- Each chiller has two of these in the floor of its coolant tank: one lets water out to the pump, the other lets it back in. That makes 4,000 a year.
- Tank: blow-moulded HDPE. The floor is 3 mm thick with a 12 mm hole, and its underside is flat to 9 mm from the hole's axis.
- Hose below: silicone, 9.5 mm bore, 15 mm outside, held by an ear clamp 7 mm wide. It leaves straight down.
- Flow is 2 l/min. The returning water must not shoot up as a jet, and the outlet must not draw a vortex.
- The pump stops when the water is 65 mm above the inside floor. A float hangs with its underside 56.5 mm above that floor.
- The joint with the tank must stay tight at an estimated 0.25 bar.
- Coolant: distilled water, plain or with 20% inhibited glycol, 5 to 45 °C.

The tank is HDPE, so this is HDPE too and can be spin welded to it. It is round, so it is turned from rod in one chucking; at 4,000 a year that spares a mould with side cores.

- **Flange.** It is 17 mm across and 3 mm thick, and bears on a ring 2.5 mm wide round the 12 mm hole, inside the flat of the floor. The 11.9 mm nose centres it.
- **Nose.** It stands 17 mm into the tank and is closed at the end, so water can't leave upward. Two rows of four 5 mm side holes give 8 × 19.6 = 157 mm². At 2 l/min the water passes them at 33,300 / 157 = 210 mm/s, against 1,000 mm/s in the 6.5 mm bore. The highest hole ends 13 mm above the floor, 52 mm under water when the pump stops; whether that prevents a vortex is to be tested.
- **Barb.** A 9.5 mm shank runs 12 mm to a 10.6 mm ridge, which leaves room for the 7 mm clamp behind it. The end tapers to 8.8 mm, so the hose starts easily.

The part in OpenSCAD (millimetres):

```openscad
// Tank spigot. A barb whose closed nose stands in the tank. Eight side holes calm the return jet, and are meant to keep the outlet from drawing a vortex
// Drawn upside down: the barb points up here, but down under the tank. The floor's inside is at z = -6, its underside at z = -3

$fn = 96;

TANK_WALL = 3;
SPIGOT_D = 17;
NOSE_D = 12;
NOSE_L = 17;
NOSE_HOLE = 5;
NOSE_ROWS = [3.5, 10.5];
HOSE_ID = 9.5;
BORE = 6.5;
BARB_L = 19;
RIDGE_Z = 12;
RIDGE_D = 10.6;
TIP_D = 8.8;
COLLAR_H = 3;

eps = 0.1;
floor_z = -COLLAR_H - TANK_WALL;
nose_z = floor_z - NOSE_L;
r = NOSE_D / 2 - 0.05;

// A hose barb from z = 0 up, with the collar and the closed nose below it.
module spigot() {
    rotate_extrude()
        polygon([
            [0, nose_z],
            [r, nose_z],
            [r, -COLLAR_H],
            [SPIGOT_D / 2, -COLLAR_H],
            [SPIGOT_D / 2, 0],
            [HOSE_ID / 2, 0],
            [HOSE_ID / 2, RIDGE_Z],
            [RIDGE_D / 2, RIDGE_Z],
            [RIDGE_D / 2, RIDGE_Z + 1],
            [TIP_D / 2, BARB_L],
            [BORE / 2, BARB_L],
            [BORE / 2, nose_z + TANK_WALL],
            [0, nose_z + TANK_WALL]
        ]);
}

difference() {
    spigot();
    for (row = NOSE_ROWS, way = [[0, 90, 0], [90, 0, 0]])
        translate([0, 0, floor_z - row])
            rotate(way)
                cylinder(d = NOSE_HOLE, h = NOSE_D + 2 * eps, center = true);
}
```
